- Carries water up a sprinkler riser from a check valve to a shut-off valve.
- The two valves' end faces are 550 mm apart, on one vertical axis.
- Each joint is a bolted coupling for 3 inch grooved pipe: 88.9 mm outside diameter, with a groove of 84.9 mm diameter, 7.9 mm wide, starting 15.9 mm from the end.
- The coupling's rubber seals on the band between groove and pipe end.
- Normally holds air at 2.5 bar; after release, water at 12.1 bar.
- The couplings pass the full end thrust through the grooves.
- Damp inside after each test; heated room.
- 600 a year.

The outside is given, so the open choice is the wall. The groove takes 2 mm of it. A light pipe with a 3 mm wall would keep only 1 mm there, so I take the 5.5 mm wall, with a 77.9 mm bore, and 3.5 mm remains.

At 12.1 bar the hoop stress under the groove is 1.21 x 77.9 / (2 x 3.5) = 13.5 MPa. The rubber seals on the outside of the pipe, so the end thrust acts on the full 88.9 mm circle: 1.21 x 6207 = 7.5 kN. On the 895 mm² of steel under the groove it adds at most 8.4 MPa along the pipe. Mild steel S235 carries both with ease, and the spare thickness is an allowance for rust.

The pipe is sawn to 550 mm, and both grooves are cut on the lathe. Cutting leaves the bore straight and the sealing bands smooth. There are no other holes or fittings on it. Paint protects it.

CAD program (CadQuery, mm):

```python
"""Riser pipe."""

import cadquery as cq

PIPE_D, PIPE_BORE, GROOVE_D, GASKET_SEAT, GROOVE_W, BARREL_D = 88.9, 77.9, 84.9, 15.9, 7.9, 95
RISER_L = 550

pipe = cq.Workplane("XY").circle(PIPE_D / 2).circle(PIPE_BORE / 2).extrude(RISER_L)

# a standard grooved end at the bottom and the top
for low in (GASKET_SEAT, RISER_L - GASKET_SEAT - GROOVE_W):
    groove = (
        cq.Workplane("XY", origin=(0, 0, low))
        .circle(BARREL_D / 2)
        .circle(GROOVE_D / 2)
        .extrude(GROOVE_W)
    )
    pipe = pipe.cut(groove)

result = pipe
```
